The camera of a small aircraft hangs between two upright side pieces in the nose; this is one of them. Datum: the lower deck's top face, directly under the camera's pivot; x aft, z up, in mm.

- A soft round bush, made for a 13 hole, carries the pivot at z = 12.35.
- The decks are held 27 apart by posts. The lower deck is 2.5 thick, the upper 2.
- Both decks have slots 2.15 wide and 6.05 long, centred at x = -4.5 and x = 10. Their corners are relieved sideways, so square-cornered tabs can enter.
- The piece must not rattle once the upper deck is screwed down.
- Load: up to 40 N of payload pressed down through the upper deck, about 1 N from the camera in a 10 g landing, and the light squeeze of the bush.
- Room: x from -10.5, where a post stands, to 15.8, where a nut does.
- It should be light. 4,000 a year.

The payload's 40 N on 12.6 mm² of shoulders is only 3 MPa, so strength hardly matters; weight and a snug fit do. Phenolic laminate, 2 mm thick, has about half the density of aluminium and routs cleanly to a flat shape.

The body is 25.5 mm long, which leaves 3.5 mm of material ahead of the 13 mm bush hole. It is 27.04 mm high, 0.04 mm more than the posts, so the upper deck nips it when the screws go in. A piece cut to exactly 27 mm could end up loose.

Two tabs at each edge, 6 mm long, enter the deck slots with 0.05 mm of play lengthwise, so the pivot can't wander fore and aft. They stand 2 mm out, no more than the thinner deck. A round cutter can't leave a sharp corner at a tab's root, so each root has a relief of 0.9 mm radius, and the shoulders sit flat on the decks.

The model, in build123d:

```python
"""Cheek. Lies flat: x runs along the aircraft, y up from the deck; the origin is under the camera's pivot."""

from build123d import *

M3_HEAD = 1.65  # ISO 7380
LOWER_T, ARM_T, UPPER_T, TOP_T, CHEEK_T = 2, 5, 2.5, 2, 2
BAY = 27
LOWER_Z = M3_HEAD  # the aircraft's bottom plate, beneath both decks, stands on the heads of its screws
ARM_Z = LOWER_Z + LOWER_T
UPPER_Z = ARM_Z + ARM_T
DECK_Z = UPPER_Z + UPPER_T  # top face of the lower deck, which is UPPER_T thick; the upper deck is TOP_T thick
CAMERA_Y = -90.5
CAMERA_Z = 23.5
CHEEK_FROM = -100.5
CHEEK_TO = -75
CHEEK_HOLE = 13
TAB_YS = (-95, -80.5)
TAB_L = 6
RELIEF_R = 0.9
CHEEK_NIP = 0.04  # taller than the standoffs, so that the top plate clamps it

with BuildPart() as cheek:
    with BuildSketch():
        with Locations(((CHEEK_FROM + CHEEK_TO) / 2 - CAMERA_Y, BAY / 2)):
            Rectangle(CHEEK_TO - CHEEK_FROM, BAY + CHEEK_NIP)
        with Locations(*[(y - CAMERA_Y, BAY / 2) for y in TAB_YS]):
            Rectangle(TAB_L, BAY + 2 * TOP_T)
        with Locations(*[(y - CAMERA_Y + side * (TAB_L / 2 + RELIEF_R), z) for y in TAB_YS for side in (-1, 1) for z in (-CHEEK_NIP / 2, BAY + CHEEK_NIP / 2)]):
            Circle(RELIEF_R, mode=Mode.SUBTRACT)  # room for the cutter at the tabs' roots
    extrude(amount=CHEEK_T)
    with Locations((0, CAMERA_Z - DECK_Z)):
        Hole(CHEEK_HOLE / 2)

result = cheek.part
```
